In a robot's wrist, a small shaft brings drive in along the bend axis. This piece holds its bearings and is also the journal on which the wrist swings. Datum: wrist centre, z outward on the bend axis.

- Wrist housing: bore Ø36 H7 up to its face at z = 32, four M3 on Ø43.
- Shaft Ø8 on two 8 × 19 × 6 bearings at z = 26 and 44, with a 12 mm spacer between the outer rings.
- A bevel gear's back lies at z = 23. A spacer ring, Ø11 outside, joins gear and bearing.
- Swing bearing 50 × 65 × 7 from z = 45 to 52, inner ring Ø55 outside, up to 1.2 kN radially.
- Shaft seal 8 × 22 × 5 with its air side at z = 60; a pulley starts at 60.5.
- Grease inside must not reach the belt.
- 400 a year.

Every diameter must run true to the others, so this is a turned part. Aluminium is light at the arm's end and strong enough. The swing load acts 16.5 mm outside the housing's face and tilts the flange with 20 N m, about 250 N on the most loaded M3 screw.

A Ø36 spigot centres it. The Ø54 shoulder backs the swing bearing's inner ring, and the Ø50 seat is 0.009 mm over size for a press fit.

The small bearings slide into a Ø19.01 bore against a 2 mm floor at z = 26. A circlip groove at z = 50 closes the stack of 6 + 12 + 6 mm. The floor's Ø16.6 hole lets the spacer ring turn freely. A Ø32 nose carries the seal up to z = 60, and an O-ring groove on the spigot closes the other way out for grease.

The part in build123d (millimetres):

```python
"""Cross cartridge."""

import math
from collections import namedtuple
from types import SimpleNamespace as Sizes
from build123d import *

PITCH = {3: 0.5, 4: 0.7, 5: 0.8, 6: 1, 8: 1.25, 10: 1.5, 12: 1.75, 16: 2}  # metric coarse threads
CLEAR = {3: 3.4, 4: 4.5, 5: 5.5, 6: 6.6, 8: 9, 10: 11, 16: 18}  # clearance holes
STOCK = 3
LEAD_IN, PLAY = 0.5, 0.03  # chamfer of bores and spigots; what a spigot lacks of its bore
Holes = namedtuple("Holes", "at points d depth kind blind sink over pitch point", defaults=("drill", False, None, 1, None, 140))
Bore = namedtuple("Bore", "at steps over island", defaults=(STOCK + 3, 0))
Notch = namedtuple("Notch", "at long depth", defaults=(22, 4))
NOTCH_W, NOTCH_R = 6, 2.5
Slot = namedtuple("Slot", "at d depth")
SLOT_TRAVEL = 1


def polar(r, degrees):
    return r * math.cos(math.radians(degrees)), r * math.sin(math.radians(degrees))


def bolt_circle(d, n, start=None):
    return [polar(d / 2, (180 / n if start is None else start) + 360 * k / n) for k in range(n)]


def corners(x, y, at=(0, 0)):
    return [(at[0] + i * x, at[1] + j * y) for i, j in ((1, 1), (-1, 1), (-1, -1), (1, -1))]


def rounded_box(w, h, r, at=(0, 0)):
    return [(x, y, r) for x, y in corners(w / 2, h / 2, at)]


def stadium(run, r, at=0):
    return rounded_box(run + 2 * r, 2 * r, r, (at, 0))


SEAL_WRIST = (8, 22, 5)
O_GROOVE = (3.4, 2)
B698 = (8, 19, 6, 11.5)
B6810 = (50, 65, 7, 55)


def case_holes(unit, at, depth, kind="tap", blind=True):
    return Holes(at, bolt_circle(unit.pcd, unit.n), unit.screw if kind == "tap" else CLEAR[unit.screw], depth, kind, blind)


FORK_SIDE = 52
WRIST_SEAL_Y = 60  # the air side of the shaft seal
PRESS = 0.009
SLIP = 0.01
CARTRIDGE_SEAT_R = (B698[1] + SLIP) / 2
SEAL_SEAT = [(SEAL_WRIST[1] / 2, WRIST_SEAL_Y, -LEAD_IN), (SEAL_WRIST[1] / 2, WRIST_SEAL_Y - SEAL_WRIST[2])]
WRIST_SIDE = 32
CARTRIDGE = Sizes(spigot=36, start=24, end=53, pcd=43, n=4, screw=3, bearings=(26, 44), clip=(20, 1.1), ring_z=28, shoulder=54, nose=32)  # the bevel gear's shaft runs in it
CARTRIDGE_SPIGOT = [(8.3, CARTRIDGE.start), ((CARTRIDGE.spigot - PLAY) / 2, CARTRIDGE.start, -LEAD_IN), ((CARTRIDGE.spigot - PLAY) / 2, WRIST_SIDE)]
CARTRIDGE_FLOOR = [(CARTRIDGE_SEAT_R, CARTRIDGE.bearings[0]), (8.3, CARTRIDGE.bearings[0])]
CROSS_CARTRIDGE = [*CARTRIDGE_SPIGOT, (CARTRIDGE.shoulder / 2, WRIST_SIDE, -LEAD_IN), (CARTRIDGE.shoulder / 2, FORK_SIDE - B6810[2], -0.3), ((B6810[0] + PRESS) / 2, FORK_SIDE - B6810[2]), ((B6810[0] + PRESS) / 2, CARTRIDGE.end, -LEAD_IN),
                   (CARTRIDGE.nose / 2, CARTRIDGE.end), (CARTRIDGE.nose / 2, WRIST_SEAL_Y, -LEAD_IN), *SEAL_SEAT, (CARTRIDGE_SEAT_R, SEAL_SEAT[1][1], -LEAD_IN), *CARTRIDGE_FLOOR]
CLIP_Z = CARTRIDGE.bearings[1] + B698[2]
CARTRIDGE_HOLES = case_holes(CARTRIDGE, Pos(0, 0, CARTRIDGE.end), CARTRIDGE.end - WRIST_SIDE, "drill", False)


def outline(points):
    """A closed outline as lines (start, end) and arcs (start, end, centre, middle). A point's third figure rounds its corner, or chamfers it if negative."""
    ends = []
    for k, (x, y, *size) in enumerate(points):
        here = Vector(x, y)
        back, ahead = ((Vector(*points[i % len(points)][:2]) - here).normalized() for i in (k - 1, k + 1))
        half, size = math.radians(back.get_angle(ahead)) / 2, size[0] if size else 0
        run = size / math.tan(half) if size > 0 else -size
        centre = here + (back + ahead).normalized() * (size / math.sin(half)) if size > 0 else None
        ends.append((here + back * run, here + ahead * run, *((centre, centre + (here - centre).normalized() * size) if size > 0 else ())))
    edges = [edge for corner, following in zip(ends, ends[1:] + ends[:1]) for edge in (corner, (corner[1], following[0]))]
    return [tuple((p.X, p.Y) for p in edge) for edge in edges if (edge[1] - edge[0]).length > 1e-6]


def shape(points, plane=Plane.XY):
    """The sketch within an outline."""
    with BuildSketch(plane) as sketch:
        with BuildLine():
            for start, end, *arc in outline(points):
                ThreePointArc(start, arc[1], end) if arc else Line(start, end)
        make_face()
    return sketch.sketch


def turned(profile, at=Pos(), mode=Mode.ADD):
    """Revolves (radius, height) about the z axis of "at"."""
    revolve(shape(profile, Plane(at * Plane.XZ.location)), Axis(at.position, at.z_axis.direction), mode=mode)


def prism(points, low, high, at=Pos(), taper=0, mode=Mode.ADD):
    """Extrudes an outline along the z axis of "at"."""
    way = at.z_axis.direction * math.copysign(1, high - low)
    face = shape(points, Plane(at * Pos(0, 0, low))).face()
    extrude(face if face.normal_at().dot(way) > 0 else -face, abs(high - low), taper=taper, mode=mode)


def disc(d, low, high, at=Pos(), mode=Mode.ADD):
    with Locations(at * Pos(0, 0, (low + high) / 2)):
        Cylinder(d / 2, abs(high - low), mode=mode)


def pitch_of(holes):
    return holes.pitch or PITCH[holes.d]


def pilot_of(holes):
    """Diameter and depth of the drill that goes first."""
    if holes.kind == "tap":
        return round(holes.d - pitch_of(holes) + 0.001, 1), holes.depth + 2 * pitch_of(holes) * holes.blind
    return (holes.d - (0.2 if holes.d > 4 else 0.1), holes.depth + holes.blind) if holes.kind == "ream" else (holes.d, holes.depth)


def notch_outline(notch):
    return [(notch.long, NOTCH_W / 2), (0, NOTCH_W / 2, NOTCH_R), (0, -NOTCH_W / 2, NOTCH_R), (notch.long, -NOTCH_W / 2)]


def cut(*features):
    """Cuts bores, notches, slots and patterns of holes. Blind holes end in the drill's point."""
    for f in features:
        if isinstance(f, Notch):
            prism(notch_outline(f), 1, -f.depth, f.at, mode=Mode.SUBTRACT)
            continue
        if isinstance(f, Slot):
            prism(stadium(SLOT_TRAVEL, (f.d + PLAY) / 2), 1, -f.depth, f.at, mode=Mode.SUBTRACT)
            continue
        if isinstance(f, Bore):
            profile, level = [(0, f.over)], f.over
            for d, depth, *fit in f.steps:
                mouth = min(level, 0)
                profile += [(d / 2 + LEAD_IN, level), (d / 2 + LEAD_IN, mouth), (d / 2, mouth - LEAD_IN)][level == mouth:] if fit else [(d / 2, level)]
                profile.append((d / 2, level := -depth))
            boss = [(f.island / 2, level), (f.island / 2, level + 2 * STOCK), (0, level + 2 * STOCK)]
            turned([*profile, *(boss if f.island else [(0, level)])], f.at, Mode.SUBTRACT)
            continue
        d, depth = pilot_of(f)
        profile = [(f.sink[0] / 2, f.over), (f.sink[0] / 2, -f.sink[1]), (f.d / 2, -f.sink[1])] if f.sink else [(f.d / 2, f.over)]
        profile += [(f.d / 2, -f.depth), (d / 2, -f.depth), (d / 2, -depth), (0, -depth - d / 2 / math.tan(math.radians(f.point / 2)))] if f.blind else [(f.d / 2, -f.depth - 0.5), (0, -f.depth - 0.5)]
        tool = Solid.revolve(Face(Wire.make_polygon([(r, 0, z) for r, z in [(0, f.over), *profile]])), 360, Axis.Z)
        with Locations(*[f.at * Pos(x, y) for x, y in f.points]):
            add(tool, mode=Mode.SUBTRACT)


def groove(d, low, w):
    """Round a shaft or spigot, down to that diameter."""
    turned(corners(2, w / 2, (d / 2 + 2, low + w / 2)), mode=Mode.SUBTRACT)


with BuildPart() as cartridge:
    turned(CROSS_CARTRIDGE)
    groove(CARTRIDGE.spigot - 2 * O_GROOVE[1], CARTRIDGE.ring_z - O_GROOVE[0] / 2, O_GROOVE[0])
    disc(CARTRIDGE.clip[0], CLIP_Z, CLIP_Z + CARTRIDGE.clip[1], mode=Mode.SUBTRACT)  # groove for a DIN 472 circlip
    cut(CARTRIDGE_HOLES)

result = cartridge.part
```
